- Ties the two arms of a robot's stair tail together, so they swing as one, and takes the push of a gas strut between them.
- Datum: midway between the arms, at their lower bend; x runs rearward.
- Arms: 28 mm wide, flat underneath, centred at y ±142, with M5 screws at x 30, 80, 130.
- Rollers: 54 mm across, axle at x 180, 17 mm above the arms' undersides.
- Strut bracket: on the middle, two M6 screws at x 62 and 98. Its pin is 22 mm above the tray.
- Load: 400 N from the strut, about 30° to the tray; up to 4 kN when the robot leans back with the strut on its end stop.
- Scrapes over steps, wet.
- 20 a year.

The strut pushes midway between arms 284 mm apart, so this part is a short, wide beam. If the whole 400 N came square to it, the moment would be 400 × 284 / 4 = 28 N m. Across a 133 mm wide plate 6 mm thick, less the two M6 holes, that is 40 MPa, and it sags about 1.2 mm. On the end stop, half of the 4 kN acts square to the plate and gives 200 MPa, under a yield of about 275. A 4 mm plate would see 440 MPa.

A flat plate of 6061-T6 is therefore enough, cut by laser. It is 312 mm wide, flush with the arms' outer sides, and runs from x 15 to 148, which keeps it clear of the rollers. Three M5 holes on each arm, spread over 100 mm, stop the arms from racking. The edges are chamfered 0.3 mm, which the program leaves undrawn, and the plate is anodised black.

The part in FreeCAD (millimetres):

```python
"""Tail tray. x runs from the arms' lower bend toward the rollers; z = 0 is the tray's top, against the arms' undersides."""

import FreeCAD as App
import Part
from FreeCAD import Vector

BRACKET_GAP = 22
BRACKET_T = 3
TAIL_Y = 142
TAIL_LOWER = 180
TAIL_TRAY_SCREWS, TAIL_TRAY_T = (30, 80, 130), 6
STRUT_SEAT = 80
STRUT_BOLTS = (-18, 18)
CLEAR = {3: 3.4, 4: 4.5, 5: 5.5, 6: 6.6, 8: 9}
SIDES = (-1, 1)


def holes(points, d):
    return [Part.makeCylinder(d / 2, TAIL_TRAY_T + 2, Vector(x, y, -TAIL_TRAY_T - 1)) for x, y in points]


def plate(x, y, thickness, radius):
    """A plate between two values of each coordinate, its top at z = 0 and its upright edges rounded."""
    box = Part.makeBox(x[1] - x[0], y[1] - y[0], thickness, Vector(x[0], y[0], -thickness))
    upright = [e for e in box.Edges if e.BoundBox.ZLength > thickness / 2]
    return box.makeFillet(radius, upright)


BRACKET_W = BRACKET_GAP + 2 * BRACKET_T

half = TAIL_Y + BRACKET_W / 2
tray = plate((15, TAIL_LOWER - 32), (-half, half), TAIL_TRAY_T, 4)
tray = tray.cut(
    holes([(x, s * TAIL_Y) for x in TAIL_TRAY_SCREWS for s in SIDES], CLEAR[5])
    + holes([(STRUT_SEAT + b, 0) for b in STRUT_BOLTS], CLEAR[6])
)

result = tray
Part.show(result)
```
